The deck of a vineyard robot carries a sprayer that weighs 73 kg when full, and three times that over bumps. Positions are from the robot's middle, left and rearward positive. It rests on four posts at ±88 / ±154 mm, 25 mm across, with 11 mm spigots 2.5 mm long. Two 40 mm slotted rails run lengthwise on top at ±125 mm. Below, a laser scanner's bracket needs two M5 fixings at 204 / −195 and 182 / −217 mm. On top go a stop button's stand, with two M6 at −270 and −230 / −120 mm, and a drain pipe's cradle, with one M5 at 0 / 255 mm. Two cables about 5 mm thick cross it and must be tied down. The tyres below reach 300 mm to each side, and the robot may be 750 mm wide. It stands in rain and spilt liquid. Sixty are made a year.

Everything above and below bolts on flat, so the deck is a single laser-cut plate of 6061-T6, 630 × 664 × 6 mm, powder-coated. At 315 mm to each side it covers the tyres by 15 mm.

The rails stand 37 mm outboard of the posts, and that offset bends the plate. Over a bump each rail presses with about 1,070 N, which makes 20 Nm at each post. If only a 100 mm strip, less the post's hole, carries it, the stress is 37 MPa, far below yield.

Six millimetres is also enough to tap M5 and M6 straight into the plate, so scanner, stop stand and cradle need no nuts. The rails are held from below by three M6 screws each, through 6.6 mm holes.

Five pairs of 7 × 10 mm slots take cable ties. Their edges and the rim are chamfered by 0.5 mm on both faces, for the ties and for hands. The corners have a 45 mm radius, so that they don't catch canes.

The model, in CadQuery:

```python
"""Deck."""

import cadquery as cq

BOTH = (1, -1)
CLEAR = {3: 3.4, 4: 4.5, 5: 5.5, 6: 6.6, 8: 9}
DECK_W, DECK_L, DECK_T, DECK_R, DECK_TOP = 630, 664, 6, 45, 475
DECK_Z = DECK_TOP - DECK_T
DECK_EDGE = 0.5  # rim and tie slots are chamfered on both faces
POSTS = [(sx * 88, sy * 154) for sy in BOTH for sx in BOTH]
SCANNER_AT = (255, -268)
SCANNER_Z = 368
RAIL_X = 125
DRAIN_CRADLE = (0, 255)
STAND_SCREWS = [(s * 20, 70) for s in BOTH]
STAND_AT = (-250, -190)
PAYLOAD_X = 78

RAIL_SCREWS = [(s * RAIL_X, y) for s in BOTH for y in (-280, 0, 280)]
SCANNER_FRAME = cq.Location((*SCANNER_AT, SCANNER_Z), (0, 0, 45))
SEAT_T = 4
SEAT_REACH = 54
SEAT_SCREWS = [(s * 16, 20) for s in BOTH]
SEAT_ON_DECK = [
    (SCANNER_FRAME * cq.Location((x, SEAT_REACH + 2 * 5 + SEAT_T + y, 0))).toTuple()[0][:2]
    for x, y in SEAT_SCREWS
]
LEAD_TIES = [(PAYLOAD_X, DECK_L / 2 - 20), (-185, DECK_L / 2 - 20), (-215, 180), (-240, 52), (-250, -62)]  # two slots for each tie
TIE_SLOT, TIE_SLOT_PITCH = (7, 10, 2.5), 13  # width, length and corner radius
TIE_SLOTS = [(x + s * TIE_SLOT_PITCH / 2, y) for x, y in LEAD_TIES for s in BOTH]
STAND_FEET = [(STAND_AT[0] + x, STAND_AT[1] + y) for x, y in STAND_SCREWS]
SPIGOT = 11

tie_slots = (
    cq.Workplane("XY", origin=(0, 0, DECK_Z))
    .pushPoints(TIE_SLOTS)
    .rect(TIE_SLOT[0], TIE_SLOT[1])
    .extrude(DECK_T)
    .edges("|Z")
    .fillet(TIE_SLOT[2])
)

deck = (
    cq.Workplane("XY", origin=(0, 0, DECK_Z))
    .box(DECK_W, DECK_L, DECK_T, centered=(True, True, False))
    .edges("|Z")
    .fillet(DECK_R)
    .cut(tie_slots)
    .faces("|Z")
    .edges()
    .chamfer(DECK_EDGE)
)

deck = (
    deck.faces(">Z")
    .workplane(origin=(0, 0, DECK_TOP))
    .pushPoints(POSTS)
    .hole(SPIGOT + 0.5)
    .pushPoints(RAIL_SCREWS)
    .hole(CLEAR[6])
    # M5 and M6 threads, right through the deck
    .pushPoints([*SEAT_ON_DECK, DRAIN_CRADLE])
    .hole(5)
    .pushPoints(STAND_FEET)
    .hole(6)
)

result = deck
```
